Six upright steel rods, threaded M12 and hooked under a bag, hang from this part, which ties them into one row. They stand 88 mm apart, evenly about its middle, and each is held by a nut above and one below, 18 mm across flats. Two swing arms carry the row. Each has an upright flat edge, 20 wide, centred 190 from the middle, and an M8 screw comes through it at right angles, on this part's mid-height and 13 mm above the edge's lower end. The bag and the press above it load each rod with 140 N, 128 mm to the side of its upright, away from the arms. Dust and damp sacks are normal. The robot line takes 600 a year.

Square bar suits this: flat top and bottom for the nuts, a flat side for the arms. I take 30 mm 6063-T6, sawn to 480, which leaves 20 mm beyond the last rods.

Six 12.5 mm holes go straight through, half a millimetre over the rods so that the row can be lined up before the nuts are tightened. Two M8 threads cross at ±190, between the rod holes at 132 and 220, so they don't meet.

Between the arms the six loads bend the bar with 24 N·m, about 9 MPa across a hole. Twist is the larger duty. The rods try to turn the bar on the arms' edges with about 120 N·m, half at each arm. The bar pries about the lower end of the arm's edge, 13 mm from the screw, so each M8 sees 4.6 kN. The full 30 mm depth is threaded for it.

All holes are drilled in one jig, then the bar is anodised.

The model, in build123d:

```python
"""Tine bar. The origin is its middle; z runs along the bar, y is up, and the arms' screws lie along x."""

import math
from build123d import *

def polar(r, angles, at=(0, 0)):
    return [(at[0] + r * math.cos(math.radians(a)), at[1] + r * math.sin(math.radians(a))) for a in angles]


def grid(us, vs):
    return [(u, v) for u in us for v in vs]


SWING_X = 180
SWING_T = 20
TINE_BAR = 30
TINE_BAR_L = 480
TINES = [88 * (k - 2.5) for k in range(6)]
TINE_D = 12


def spot(axis, at, h):
    return Vector({"z": (at[0], at[1], h), "y": (at[0], h, at[1]), "x": (h, at[0], at[1])}[axis])


def put(axis, at, h, out=1, turn=0):
    """A place whose z points along the axis, toward out."""
    return Plane(spot(axis, at, h), spot(axis, polar(1, [turn])[0], 0), spot(axis, (0, 0), out)).location


def block(x0, x1, y0, y1, z0, z1, r=0, mode=Mode.ADD):
    body = Solid.make_box(x1 - x0, y1 - y0, z1 - z0, Plane((x0, y0, z0)))
    add(body.fillet(r, body.edges()) if r else body, mode=mode)


def cylinders(axis, places, d, a, b):
    return [Solid.make_cylinder(d / 2, abs(b - a), Plane(put(axis, at, min(a, b)))) for at in places]


def rounds(axis, places, d, a, b, mode=Mode.ADD):
    add(cylinders(axis, places, d, a, b), mode=mode)


def holes(axis, places, d, a, b):
    rounds(axis, places, d, a, b, Mode.SUBTRACT)


half = TINE_BAR / 2
with BuildPart() as bar:
    block(-half, half, -half, half, -TINE_BAR_L / 2, TINE_BAR_L / 2)
    holes("y", grid([0], TINES), TINE_D + 0.5, -half, half)
    holes("x", [(0, s * (SWING_X + SWING_T / 2)) for s in (-1, 1)], 8, -half, half)

result = bar.part
```
